A bench-top syringe pump's housing carries everything else and keeps spills out; 1,000 are needed a year. From its left side, front and the bench (x, y, z), two blocks stand on top at z 69 on M4 screws from below at (28, 97/139), (205/222, 81/155), (197, 100.5) and (216, 138), and load it with up to 10 N m; the last two screws also hold the motor's bracket under the deck; a belt passes at x 189 to 206, y 110 to 138, 3 mm dowels at (225, 97/139) and 8.9 mm springs at (194.5, 81/155). A keypad, 226 × 68 × 2.05 mm, centred at (120, 28, 48), faces the user at 45 degrees over a 96 × 55 mm display, which is centred at x 127 on four M3 countersunk studs 108 × 50 mm apart. The keypad's 14-way plug passes through the slope at x 204, 28.5 mm up from the keypad's middle. The rear takes an inlet (x 37.5, z 32), a snap-in rocker for walls up to 2.6 mm (37.5, 57.5), a selector (69.5, 33), and USB-B and nine-pin sockets (101.5 and 137, 24.5). A 1.52 mm bottom plate closes it at z 8. Inside, at z 19, an M4 screw at (9, 132) holds the mains earth lead's ring terminal on bare metal, and M3 screws at (88.5/114.5, 162) hold the USB socket's board.

A closed top without seams, a 45-degree face and screw bosses in one piece call for a casting. At 1,000 a year a gravity die in A356 suits; the faces that locate parts are milled and the outside is powder coated.

The shell is cast deck up, with 2 degrees of draft on all four walls and 3.5 mm outer radii. Walls are 3 mm and the deck 3.5 mm. The slope is 5 mm thick, because the keypad's seat takes 2.05 mm of it and leaves 2.95 mm.

The rear wall changes thickness to suit its parts. Pads of 4.5 mm give the screws of inlet, selector and nine-pin socket more thread. Behind the rocker the wall is milled to 2 mm, so that its barbs catch.

Bosses for the bottom plate stand 8 mm in from the sides and merge with the walls. A rebate 1.52 mm deep lets the plate lie flush with the rim.

CAD program (CadQuery, mm):

```python
"""Shell."""

import math
import cadquery as cq

PITCH = {2.5: 0.45, 3: 0.5, 4: 0.7, 5: 0.8}
CORE = {2.5: 2.05, 3: 2.5, 4: 3.3, 5: 4.2}
CLEAR = {2.5: 2.9, 3: 3.4, 4: 4.5, 5: 5.5}
RUNOUT = 3  # pitches of drilled hole under a blind thread
EDGE = 0.4  # added to the height of the USB socket's opening, and to the depth of the cuts through the rear wall
CASE_W, CASE_D = 240, 170
RIM_Z, DECK_Z = 8, 69
LIP_Z, SLOPE_ANGLE, RIDGE_Y = 20.5, 45, 57
DRAFT, CASE_R, RIM_R = 2, 3.5, 1.5
WALL, DECK_T, SLOPE_T, INSIDE_R = 3, 3.5, 5, 1.5
CEILING_Z = DECK_Z - DECK_T
BOSS_R, BOSS_IN, BOSS_TAP = 4, 8, 7
PLATE_T = 1.52
REBATE_IN = 2
REBATE_R = 3.2
FLOOR_Z = RIM_Z + PLATE_T
PLATE_SCREWS = [(x, y) for x in (BOSS_IN, CASE_W - BOSS_IN) for y in (BOSS_IN, CASE_D - BOSS_IN)]
PANEL_W, PANEL_H, PANEL_R, PANEL_UP, PANEL_GAP = 226, 68, 3, 39.5, 0.3
SEAT_EDGE = 0.3  # the rim of the keypad's seat is broken
FILM_T = 0.254
KEY_SPACER_T = 1
KEY_BOARD_T = 0.8
RECESS = FILM_T + KEY_SPACER_T + KEY_BOARD_T
NUMBER_X = 84
WINDOW_X = 7
BEZEL_W = 96
BEZEL_H = 55
BEZEL_GAP = 1
LCD_STUDS = [(WINDOW_X + i * 54, j * 25) for i in (-1, 1) for j in (-1, 1)]
TAIL, TAIL_SLOT = (NUMBER_X, 28.5), (24, 8)
SUNK_D = 6.72
INLET, ROCKER, SELECTOR, USB = (37.5, 24), (37.5, 49.5), (69.5, 25), (101.5, 16.5)
SERIAL = (137, 16.5)
INLET_PITCH = 36
INLET_BODY = (27, 30.5)
ROCKER_BODY = (19, 13)
ROCKER_LAND = (24, 12)
LAND_T = 2
SELECTOR_PITCH, SELECTOR_H, SELECTOR_END_W, SELECTOR_MID, SELECTOR_T = 28.5, 35, 11, (13, 22.5), 0.8
SELECTOR_BODY = (12, 19)
USB_W = 12
USB_H = 11
SERIAL_PITCH = 25
SERIAL_BODY = (19, 10.8)
PAD_WALL, PAD_Z, MAINS_PADS, SERIAL_PAD = 4.5, 13.5, [(BOSS_IN, 23), (52, 76)], (114.5, 155)  # thicker wall where it is tapped: x from, to
CUTOUT_GAP, CUTOUT_R = 0.2, 0.8  # corners rounded by the cutter
SCREW_Y = 118
END_X = 36
HOLDER_X = 180
END_SCREWS = [(-8, s * 21) for s in (-1, 1)]
HOLDER_SCREWS, BRACKET_SCREWS = [(x, s * 37) for x in (25, 42) for s in (-1, 1)], [(17, -17.5), (36, 20)]
DOWEL_X = 45
DOWEL_Y = 21
DOWEL_HOLE = 3.2
DOWELS = [(DOWEL_X, s * DOWEL_Y) for s in (-1, 1)]
POCKET_R = 3.5
BELT_SLOT = (9, 26, -8, 20)
POST_X = 14.5
POST_Y = 37
POST_WELL = 9.5
POSTS = [(HOLDER_X + POST_X, SCREW_Y + s * POST_Y) for s in (-1, 1)]
PORT_HOLE_X = 13
PORT_Z = RIM_Z + USB[1] - USB_H / 2
PORT_SCREWS = [(USB[0] + s * PORT_HOLE_X, CASE_D - BOSS_IN) for s in (-1, 1)]
EARTH_SCREW = (BOSS_IN + 1, 132)
LEAN, SLOPE = math.radians(DRAFT), math.radians(SLOPE_ANGLE)
PANEL = cq.Plane(
    origin=(CASE_W / 2, PANEL_UP * math.cos(SLOPE), LIP_Z + PANEL_UP * math.sin(SLOPE)),
    xDir=(1, 0, 0),
    normal=(0, -math.sin(SLOPE), math.cos(SLOPE)),
)
# The rear wall as seen from behind, z outward: x runs towards the case's x = 0
REAR = cq.Plane(origin=(0, CASE_D, RIM_Z), xDir=(-1, 0, 0), normal=(0, math.cos(LEAN), math.sin(LEAN)))


def rounded(w, h, r, x=0, y=0):
    """A rectangle with round corners, centred on x, y."""
    return cq.Sketch().rect(w, h).vertices().fillet(r).moved(cq.Location((x, y, 0)))


def flared(base, foot, top, height):
    """A solid with sloping sides on the workplane base."""
    return base.placeSketch(foot, top.moved(cq.Location((0, 0, height)))).loft(ruled=True)


def tapped(z, spots, d, depth):
    """Blind tapped holes, upward from z: the thread, and the tap drill beyond it."""
    drill = cq.Workplane(origin=(0, 0, z)).pushPoints(spots).circle(CORE[d] / 2).extrude(depth + RUNOUT * PITCH[d])
    thread = cq.Workplane(origin=(0, 0, z)).pushPoints(spots).circle(d / 2).extrude(depth)
    return drill.union(thread)


def wedge(wall, deck_t, slope_t, bottom):
    """The case's outside, or with walls the room inside it."""
    lean, rise = math.tan(LEAN), math.tan(SLOPE)
    drop = slope_t / math.cos(SLOPE)
    inset = lambda z: wall + (z - RIM_Z) * lean
    lip = (LIP_Z - drop + rise * inset(0)) / (1 - rise * lean)
    ridge, deck = LIP_Z - drop + rise * RIDGE_Y, DECK_Z - deck_t
    top = ridge + 1
    side = (
        cq.Workplane("YZ")
        .polyline([(inset(bottom), bottom), (CASE_D - inset(bottom), bottom), (CASE_D - inset(deck), deck),
                   (RIDGE_Y + (ridge - deck) / rise, deck), (RIDGE_Y, ridge), (inset(lip), lip)])
        .close()
        .extrude(CASE_W)
    )
    front = (
        cq.Workplane("XZ")
        .polyline([(inset(bottom), bottom), (CASE_W - inset(bottom), bottom), (CASE_W - inset(top), top), (inset(top), top)])
        .close()
        .extrude(-CASE_D)
    )
    return side.intersect(front)


def wall_pad(z, x0, x1):
    """A pad on the rear wall, with ramps at its sides."""
    y, ramp = CASE_D - PAD_WALL - (z - RIM_Z) * math.tan(LEAN), 2 * (PAD_WALL - WALL)
    outline = cq.Wire.makePolygon(
        [cq.Vector(x0, y, z), cq.Vector(x1, y, z), cq.Vector(x1 + ramp, y + ramp, z), cq.Vector(x0 - ramp, y + ramp, z)],
        close=True,
    )
    return cq.Solid.extrudeLinear(cq.Face.makeFromWires(outline), cq.Vector(0, -DECK_Z * math.tan(LEAN), DECK_Z))


def case_room():
    """The hollow, less the bosses and pads that hang from the deck along the walls."""
    reach = 2 * (BOSS_IN + BOSS_R)
    spread = DECK_Z * math.tan(LEAN)
    room = wedge(WALL, DECK_T, SLOPE_T, RIM_Z - 2)
    foot, top = rounded(reach, reach, BOSS_R), rounded(reach + 2 * spread, reach + 2 * spread, BOSS_R + spread)
    for x in (0, CASE_W):
        for y in (0, CASE_D):
            room = room.cut(flared(cq.Workplane(origin=(x, y, FLOOR_Z)), foot, top, DECK_Z))
    foot = cq.Sketch().slot(2 * BOSS_IN, 2 * BOSS_R - 1, 90)
    top = cq.Sketch().slot(2 * BOSS_IN, 2 * BOSS_R - 1 + 2 * spread, 90)
    for x, y in PORT_SCREWS:
        room = room.cut(flared(cq.Workplane(origin=(x, CASE_D, PORT_Z)), foot, top, DECK_Z))
    foot = cq.Sketch().slot(2 * EARTH_SCREW[0], 2 * BOSS_R)
    top = cq.Sketch().slot(2 * EARTH_SCREW[0], 2 * BOSS_R + 2 * spread)
    room = room.cut(flared(cq.Workplane(origin=(0, EARTH_SCREW[1], PORT_Z)), foot, top, DECK_Z))
    for z, spans in ((PAD_Z, MAINS_PADS), (PORT_Z, [SERIAL_PAD])):
        for x0, x1 in spans:
            room = room.cut(wall_pad(z, x0, x1))
    on_wall = lambda p: p.y > RIDGE_Y and min(p.x, CASE_W - p.x, CASE_D - p.y) < 2 * WALL
    # The corner between the rear boss and the mains pad beside it stays sharp
    sharp = lambda p: BOSS_IN + BOSS_R < p.x < 2 * BOSS_IN and p.y > CASE_D - BOSS_IN
    roots = (
        room.edges("%LINE")
        .filter(lambda e: e.BoundingBox().zlen > CEILING_Z / 2)
        .filter(lambda e: on_wall(e.Center()) and not sharp(e.Center()))
    )
    roof = room.faces().filter(lambda f: f.normalAt().z > 0.5 and f.BoundingBox().zmax > PORT_Z + 1)
    return roots.add(roof.edges()).fillet(INSIDE_R)


REAR_CUTOUTS = [(INLET, INLET_BODY), (ROCKER, ROCKER_BODY), (SELECTOR, SELECTOR_BODY), (USB, (USB_W, USB_H + EDGE)), (SERIAL, SERIAL_BODY)]
REAR_HOLES = [(x + s * pitch / 2, y) for (x, y), pitch in ((INLET, INLET_PITCH), (SERIAL, SERIAL_PITCH)) for s in (-1, 1)]
SELECTOR_HOLES = [(SELECTOR[0], SELECTOR[1] + s * SELECTOR_PITCH / 2) for s in (-1, 1)]
CUTOUT_DEPTH = PAD_WALL + EDGE
DECK_HOLES = {
    CLEAR[4]: [(END_X + x, SCREW_Y + y) for x, y in END_SCREWS] + [(HOLDER_X + x, SCREW_Y + y) for x, y in HOLDER_SCREWS + BRACKET_SCREWS],
    DOWEL_HOLE: [(HOLDER_X + x, SCREW_Y + y) for x, y in DOWELS],
    POST_WELL: POSTS,
}

shell = wedge(0, 0, 0, RIM_Z).edges("not <Z").fillet(CASE_R).edges("<Z").fillet(RIM_R)
shell = shell.cut(case_room())

# Rebate for the bottom plate, and the bosses' threads
rebate = rounded(CASE_W - 2 * REBATE_IN, CASE_D - 2 * REBATE_IN, REBATE_R, CASE_W / 2, CASE_D / 2)
shell = (
    shell.cut(cq.Workplane(origin=(0, 0, FLOOR_Z)).placeSketch(rebate).extrude(-FLOOR_Z))
    .cut(tapped(FLOOR_Z, PLATE_SCREWS, 3, BOSS_TAP + 1))
    .cut(tapped(PORT_Z, PORT_SCREWS, 3, BOSS_TAP + 1))
    .cut(tapped(PORT_Z, [EARTH_SCREW], 4, BOSS_TAP + 1))
)

# Deck: screws, dowels, clamp posts and belt
for d, spots in DECK_HOLES.items():
    shell = shell.cut(cq.Workplane(origin=(0, 0, DECK_Z)).pushPoints(spots).circle(d / 2).extrude(-DECK_T - INSIDE_R))
x0, x1, y0, y1 = BELT_SLOT
belt = rounded(x1 - x0, y1 - y0, POCKET_R, (x0 + x1) / 2, (y0 + y1) / 2)
shell = shell.cut(cq.Workplane(origin=(HOLDER_X, SCREW_Y, DECK_Z)).placeSketch(belt).extrude(-DECK_T))

# Slope: the keypad's seat, the display's opening and studs, the tail's slot
seat_w, seat_h, seat_r = PANEL_W + 2 * PANEL_GAP, PANEL_H + 2 * PANEL_GAP, PANEL_R + PANEL_GAP
seat = rounded(seat_w, seat_h, seat_r)
seat_rim = rounded(seat_w + 2 * SEAT_EDGE, seat_h + 2 * SEAT_EDGE, seat_r + SEAT_EDGE)
window = rounded(BEZEL_W + 2 * BEZEL_GAP, BEZEL_H + 2 * BEZEL_GAP, POCKET_R, WINDOW_X, 0)
tail = rounded(*TAIL_SLOT, POCKET_R, *TAIL)
shell = (
    shell.cut(cq.Workplane(PANEL).placeSketch(seat).extrude(-RECESS))
    .cut(flared(cq.Workplane(PANEL).workplane(offset=-SEAT_EDGE), seat, seat_rim, SEAT_EDGE))
    .cut(cq.Workplane(PANEL).placeSketch(window).extrude(-SLOPE_T))
    .cut(cq.Workplane(PANEL).placeSketch(tail).extrude(-SLOPE_T))
    .copyWorkplane(cq.Workplane(PANEL).workplane(offset=-RECESS))
    .pushPoints(LCD_STUDS)
    .cskHole(CLEAR[3], SUNK_D, 90, depth=SLOPE_T)
)

# Rear wall
for (x, y), (w, h) in REAR_CUTOUTS:
    cutout = rounded(w + 2 * CUTOUT_GAP, h + 2 * CUTOUT_GAP, CUTOUT_R, -x, y)
    shell = shell.cut(cq.Workplane(REAR).placeSketch(cutout).extrude(-CUTOUT_DEPTH))
for d, spots in ((3, REAR_HOLES), (2.5, SELECTOR_HOLES)):  # tapped
    shell = shell.cut(cq.Workplane(REAR).pushPoints([(-x, y) for x, y in spots]).circle(d / 2).extrude(-CUTOUT_DEPTH))
for w, h, r in ((SELECTOR_END_W, SELECTOR_H, 1.5 + CUTOUT_GAP), (*SELECTOR_MID, CUTOUT_R)):
    outline = rounded(w + 2 * CUTOUT_GAP, h + 2 * CUTOUT_GAP, r, -SELECTOR[0], SELECTOR[1])
    shell = shell.cut(cq.Workplane(REAR).placeSketch(outline).extrude(-SELECTOR_T))
shell = shell.cut(
    cq.Workplane(REAR)
    .workplane(offset=-LAND_T)
    .pushPoints([(-ROCKER[0], ROCKER[1])])
    .slot2D(*ROCKER_LAND)
    .extrude(LAND_T - WALL)
)

result = shell
```
